A 400 W servo motor is built straight onto the end of a ball screw. A sleeve has to carry its rotating parts and pass their torque to the shaft.

- Shaft: 12 in diameter, from a shoulder of 15. It ends 71 from the shoulder and has a flat 0.5 deep from 43 to 58.
- Magnet ring: bore 20 with a flat 0.5 deep, length 40, starting 3 from the shoulder.
- Resolver rotor: bore 16 with the same flat, length 12, starting 58 from the shoulder.
- Both rings are bonded, and their flats must line up.
- Surrounding windings: bore 33.
- Torque: 1.27 N m rated, 3.8 N m peak, both ways, at up to 3,600 rpm.
- The sleeve must come off again for service.
- Quantity: 300 a year.

Everything here is concentric, so the sleeve is turned from C45 with a 12 mm bore.

A collar 24 in diameter and 3 long sits on the shaft's shoulder and stops the magnet ring. The seats are 19.96 and 15.96, which leaves 0.02 a side for adhesive. A flat runs under each ring on the same side, so magnets and resolver always have the same angle to each other. Under the resolver's flat the wall is still about 1.5 mm.

Between the rings lie 15 mm of free sleeve. Two radial M4 set screws go there, opposite the flats, and press on the shaft's flat. At about 2.5 kN each and a friction of 0.15, they hold 2 × 2,500 × 0.15 × 11.5 mm = 8.6 N m, over twice the peak. The 4 mm wall gives them some five turns of thread.

Slackening two screws frees the whole rotor.

The model, in build123d:

```python
"""Rotor sleeve 400."""

import math
from types import SimpleNamespace as Sizes
from build123d import *

NY = (0, -1, 0)
PITCH = {2.5: 0.45, 3: 0.5, 4: 0.7, 5: 0.8, 6: 1, 8: 1.25}
LEAD_IN = 0.5
GLUE_GAP = 0.04
PILOT_DEPTH = 2
ROTOR_BORE = 20
RESOLVER_Z = 15
RESOLVER_ROTOR_BORE = 16
SLEEVE_FLAT = 0.5
LOCK_NUT_L = 8
COLLAR_D = 24
COLLAR_L = 3
SLEEVE_END = 28
SET_SCREW_Z = (4.5, 10.5)


def motor(watts, torque, bearing, tail, shaft, stack, nut_d):
    """bearing and tail: (number, bore, outside, width, inner ring)."""
    seat = 2 * bearing[3]
    start = seat + LOCK_NUT_L + 1 + COLLAR_L
    return Sizes(watts=watts, torque=torque, bearing=bearing, tail=tail, shaft=shaft, stack=stack, nut_d=nut_d, seat=seat,
                 start=start, end=start + stack, face=start + PILOT_DEPTH, retainer_circle=bearing[2] + 10)


MOTOR_400 = motor(400, 1.27, (7002, 15, 32, 9, 20.4), (6002, 15, 32, 9, 20.4), 12, 40, 25)
HOLES = []  # a record of every hole as it is drawn


def outline(points):
    """A flat face through (x, y) or (x, y, corner radius)."""
    corners = [Vector(*p[:2]) for p in points]
    edges, marks = [], []
    for k, (here, p) in enumerate(zip(corners, points)):
        back, on = (corners[k - 1] - here).normalized(), (corners[(k + 1) % len(corners)] - here).normalized()
        half = math.radians(back.get_angle(on)) / 2
        r = p[2] if len(p) > 2 else 0
        marks.append((here + back * r / math.tan(half), here + (back + on).normalized() * r * (1 / math.sin(half) - 1), here + on * r / math.tan(half)) if r else (here,))
    for mark, following in zip(marks, marks[1:] + marks[:1]):
        if len(mark) == 3:
            edges.append(Edge.make_three_point_arc(*mark))
        if (following[0] - mark[-1]).length > 1e-6:
            edges.append(Edge.make_line(mark[-1], following[0]))
    face = Face(Wire(edges))
    return face if face.normal_at().Z > 0 else -face


def turned(points):
    """A solid of revolution about z from (radius, z)."""
    return Solid.revolve(Plane.XZ * outline(points), 360, Axis.Z)


def brick(x0, x1, y0, y1, z0, z1):
    return Solid.make_box(x1 - x0, y1 - y0, z1 - z0, Plane((x0, y0, z0)))


def facing(point, way):
    """A place at a point of a face whose -z goes into the face along way."""
    return Plane(point, z_dir=-Vector(way)).location


def cut_holes(points, way, steps, **sizes):
    """steps: (diameter, depth) down the hole's wall."""
    HOLES.append(Sizes(points=[tuple(p) for p in points], way=way, **sizes))
    cutter = turned([(0, -steps[0][1]), *[(d / 2, -depth) for d, depth in steps], *([(0, -steps[-1][1])] if steps[-1][0] else [])])
    add([facing(p, way) * cutter for p in points], mode=Mode.SUBTRACT)


def drill_point(d, depth):
    return [(d, depth), (0, depth + 0.3 * d)]


def tapped(points, way, size, depth, through=False):
    core = round((size - PITCH[size]) * 20) / 20
    end = [] if through else [(core, depth), *drill_point(core, depth + 3 * PITCH[size])]
    cut_holes(points, way, [(size, 0), (size, depth), *end], kind="tap", d=size, core=core, depth=depth, through=through)


def sleeve_profile(motor):
    """The outside, from the resolver's end to the collar; z = 0 is where the magnets start."""
    end, step = motor.stack + SLEEVE_END, motor.stack + RESOLVER_Z
    small, large = (RESOLVER_ROTOR_BORE - GLUE_GAP) / 2, (ROTOR_BORE - GLUE_GAP) / 2
    return [(small - LEAD_IN, end), (small, end - LEAD_IN), (small, step), (large - LEAD_IN, step), (large, step - LEAD_IN), (large, 0), (COLLAR_D / 2, 0), (COLLAR_D / 2, -COLLAR_L)]


def sleeve_flats(motor):
    """Under the magnets and under the resolver's rotor: distance from the axis, from z, to z."""
    step = motor.stack + RESOLVER_Z
    return [((seat - GLUE_GAP) / 2 - SLEEVE_FLAT, *span) for seat, span in ((ROTOR_BORE, (0, step)), (RESOLVER_ROTOR_BORE, (step, motor.stack + SLEEVE_END)))]


def sleeve(motor):
    bore = motor.shaft / 2
    with BuildPart() as part:
        revolve(Plane.XZ * outline([*sleeve_profile(motor), (bore + LEAD_IN, -COLLAR_L), (bore, LEAD_IN - COLLAR_L), (bore, motor.stack + SLEEVE_END)]), Axis.Z)
        add([brick(-COLLAR_D, COLLAR_D, -COLLAR_D, -y, z0, z1) for y, z0, z1 in sleeve_flats(motor)], mode=Mode.SUBTRACT)
        tapped([(0, ROTOR_BORE / 2, motor.stack + z) for z in SET_SCREW_Z], NY, 4, ROTOR_BORE / 2 - bore + 0.6, through=True)
    return part.part


result = sleeve(MOTOR_400)
```
